A robot's head nods on one servo and turns on another; this part connects the two. Datum: nodding axis, along x; z up.

- Nodding servo: disc faces at x = ±18, each 20 across, four M3 threads on a 14 circle, 3 deep. Its case reaches 16 from the axis as it swings. The fork must slide onto the discs from above.
- Turning servo: one disc, facing down at z = 25 on the z axis, with the same threads.
- Nodding range ±45°. The plates of the neck end 13.5 below the axis and swing with that servo.
- The head's floor surrounds this part with an opening of 100 × 88 at z = 21.5 to 24.5. It rolls ±30° about an axis at z = 42.5, and a cable bundle shares the opening.
- Load: a head of about 0.5 kg centred near z = 52; 1.9 N m if a servo stalls; falls.
- It is seen from all sides. 100 a year.

Both discs of the nodding servo are there to be used, so I make a fork with two cheeks under a round plate, in one piece of PLA. It is printed with the round plate down, which gives a broad start and needs no support.

Each cheek is 4.5 mm thick: 3 mm under the screw heads, which lets M3 × 6 screws fill the disc's thread, and 1.5 mm of recess. The lower ends are rounded at 12 mm and so pass the neck's plates with 1.5 mm to spare. Half rims centre the discs and stop them at the right depth, and bevelled edges lead them in.

The plate is also 4.5 mm thick. Its underside is at z = 20.5, which leaves 4.5 mm over the swinging servo case. The turning disc is screwed on from below, through the open fork, before the nodding servo goes in. The plate's 70 mm diameter stays well inside the head's opening and leaves the rest for the cables. Each cheek also has a small slot.

CAD program (CadQuery, mm):

```python
"""Neck fork. Two cheeks on the head pitch discs, and the round plate on the yaw disc."""

import cadquery as cq

FORK = 42.5  # head pitch to head roll
DISC_FACE = 18
DISC_CIRCLE = 14
RIM_D = 23.4
RIM_BORE = 20.2
RIM_H = 1.5
PLATE = 4.5
HUB_R, HUB_HOLE = 12, 5
M3_CLEAR, M3_RECESS = 3.4, 6.2
GRIP = 3
CHEEK_SLOT, CHEEK_SLOT_Z = (2, 3.5), 13.75
ROUND_PLATE_D, ROUND_PLATE_SUNK = 70, 3.5
HEAD_UNDER = -21


def disc_seat(link):
    """The holes of a link that lies on a servo's disc; the middle one reaches the disc's own screw."""
    return (
        link.polarArray(DISC_CIRCLE / 2, 45, 360, 4)
        .cboreHole(M3_CLEAR, M3_RECESS, PLATE - GRIP)
        .pushPoints([(0, 0)])
        .hole(HUB_HOLE)
    )


def disc_rim():
    """Centres a link on a disc. A fork has only the half toward the plate, on which the disc stops."""
    outer, inner = RIM_D / 2, RIM_BORE / 2
    return (
        cq.Workplane("YZ", origin=(DISC_FACE - RIM_H, 0, 0))
        .moveTo(outer, 0)
        .threePointArc((0, outer), (-outer, 0))
        .lineTo(-inner, 0)
        .threePointArc((0, inner), (inner, 0))
        .close()
        .extrude(RIM_H)
    )


def fork_lead_in():
    """Bevel on the inner edge of a fork's cheek, where the disc slides in."""
    return (
        cq.Workplane("XY")
        .box(0.9, 2 * HUB_R + 8, 0.9)
        .rotate((0, 0, 0), (0, 1, 0), 45)
        .translate((DISC_FACE, 0, -HUB_R))
    )


top = FORK + HEAD_UNDER + ROUND_PLATE_SUNK

cheek = (
    cq.Workplane("YZ", origin=(DISC_FACE, 0, 0))
    .moveTo(-HUB_R, top - 1)
    .lineTo(-HUB_R, 0)
    .threePointArc((0, -HUB_R), (HUB_R, 0))
    .lineTo(HUB_R, top - 1)
    .close()
    .extrude(PLATE)
    .faces(">X")
    .workplane(origin=(0, 0, 0))
)
cheek = (
    disc_seat(cheek)
    .pushPoints([(0, CHEEK_SLOT_Z)])
    .rect(*CHEEK_SLOT)
    .cutThruAll()
    .cut(fork_lead_in())
    .union(disc_rim())
)

plate = (
    cq.Workplane("XY", origin=(0, 0, top))
    .circle(ROUND_PLATE_D / 2)
    .extrude(-PLATE)
    .faces("|Z")
    .edges()
    .chamfer(0.8)
    .faces("<Z")
    .workplane(origin=(0, 0, 0))
)

result = disc_seat(plate).union(cheek).union(cheek.mirror("YZ"))
```
